In a walking toy, one shaft takes the torque of a slip clutch to two plastic cranks, one at each end.

Measured from the middle of the shaft:
- The clutch's hub lies between −4.8 and +7.7 mm. It slides on and must turn with the shaft.
- Each crank can grip the shaft from 8.7 mm to 15.5 mm, where its hole ends. The cranks are pressed on by hand, one of them after the gear case is closed.
- The cranks must stand exactly half a turn apart, with no jig to set the angle and no later adjustment.
- Each crank's own journal runs in the gear case, so the shaft needs no bearing surface.
- The journals are 7.3 mm across and need a sound wall round the shaft.
- The clutch slips at 0.11 N m, either way.
- 200,000 a year.

The angle between the cranks is the real task. A round shaft with knurled ends would carry the torque, but the assembler would have to set the half turn. A hexagon leaves only steps of 60°, so the right one is easy to see: half a turn is three of its six sides, and the same flats drive the clutch hub.

The shaft is 3 mm across flats and 31 mm long, so both ends reach the bottom of the cranks' holes and fix their spacing. The corners measure 3.46 mm, which leaves almost 2 mm of wall in a 7.3 mm journal. The torsion is low: 110 N mm/(0.188 × 3³) = 22 MPa.

It is cut from boron steel wire, pressed to the hexagon and pointed on a header, with no cutting of flats. The points at both ends let it enter the tight holes of the cranks. Nickel plating keeps it from rusting.

CAD program (build123d, mm):

```python
"""Crankshaft."""

from build123d import *

SHAFT_FLATS, SHAFT_LENGTH = 3, 31  # a hexagon, which sets the cranks half a turn apart


def points_of(outline):
    return [p for stroke in outline for p in (stroke if isinstance(stroke, list) else [stroke])]


def lathe(outline, origin=(0, 0, 0), way=(1, 0, 0)):
    """An outline of (along, radius), turned about an axis. Its ends are closed to the axis."""
    points = points_of(outline)
    outline = [(points[0][0], 0)] * bool(points[0][1]) + outline + [(points[-1][0], 0)] * bool(points[-1][1])
    origin, way = Vector(*origin), Vector(*way).normalized()
    out = Vector(0, 0, -1) if abs(way.Z) < 0.5 else Vector(0.6, 0.8, 0)
    edges, last = [], None
    for stroke in outline + outline[:1]:
        run = [origin + way * s + out * r for s, r in points_of([stroke])]
        edges += [Edge.make_line(last, run[0])] if last is not None else []
        edges += [Edge.make_spline(run)] if len(run) > 1 and (last is None or stroke is not outline[0]) else []
        last = run[-1]
    return Solid.revolve(Face(Wire(edges)), 360, Axis(origin, way))


UP = (0, 0, 1)


def shaft_profile():
    """(r, z), over the hexagon's corners."""
    r, end = 0.6 * SHAFT_FLATS, SHAFT_LENGTH / 2
    return [(0, -end), (r - 0.5, -end), (r, 0.5 - end), (r, end - 0.5), (r - 0.5, end), (0, end)]


with BuildPart() as shaft:
    with BuildSketch():
        RegularPolygon(SHAFT_FLATS / 2, 6, major_radius=False)
    extrude(amount=SHAFT_LENGTH / 2, both=True)
    add(lathe([(z, r) for r, z in shaft_profile()], way=UP), mode=Mode.INTERSECT)

result = shaft.part
```
